A pipette's push button needs a link down to the switch below, which also keeps the button from coming out. Heights are from the top face of the cap that carries them.
- Button: blind hole, 2.42 mm across, from 5.3 to 8.0 mm.
- Guide column: 2.7 mm bore from -1.2 to 1.3 mm. Its flat underside at -1.2 mm is the upper stop.
- Return spring round the link: 3.0 mm inside.
- Switch: a snap dome 5 mm across and 0.23 mm high, on a board whose face is at -3.0 mm. It is to be pressed at its centre only and lie flat after 1.0 mm of travel.
- Force: up to 5 N.
- The link enters from below, before the board is fitted; the button follows from above.
- 10,000 a year.

One headed pin does both jobs: its shank carries the button and its head is the stop. Cold heading suits this shape. The head is 4 mm across on 2.5 mm wire, 1.6 times the wire, and is formed without cutting. Stainless 304 stays clean and does not rust if ethanol or water gets past the button.

The shank has 0.1 mm of clearance all round in the column and 0.25 mm inside the spring. It is 0.08 mm larger than the button's hole, so it holds by a press over 2.4 mm of its length. A chamfer at its end starts it straight.

The head overlaps the column's bore by 0.65 mm all round. Below it a pip 1.3 mm across ends at -2.0 mm, so only the dome's centre is touched. The pip moves 0.77 mm before it meets the dome and 0.23 mm more to flatten it, which makes the 1.0 mm of travel. At 5 N its end bears 5 / 1.33 = 3.8 MPa.

The model, in build123d:

```python
"""Stem."""

from build123d import *

CAP_DECK = -1.2
STEM_D = 2.5
STEM_HEAD = 0.8
STEM_PIP = 1.3
BUTTON_ROOF = 8


def revolved(*profile, mode=Mode.ADD):
    """Turns the profile of (radius, z) about z."""
    with BuildSketch(Plane.XZ) as section:
        Polygon(*profile, align=None)
    return revolve(section.sketch, Axis.Z, mode=mode)


STEM = [(0, CAP_DECK - STEM_HEAD), (STEM_PIP / 2, CAP_DECK - STEM_HEAD), (STEM_PIP / 2 + 0.15, CAP_DECK - 0.55), (2, CAP_DECK - 0.45), (2, CAP_DECK),
        (STEM_D / 2, CAP_DECK), (STEM_D / 2, BUTTON_ROOF - 0.3), (STEM_D / 2 - 0.2, BUTTON_ROOF), (0, BUTTON_ROOF)]

with BuildPart() as stem:
    revolved(*STEM)

result = stem.part
```
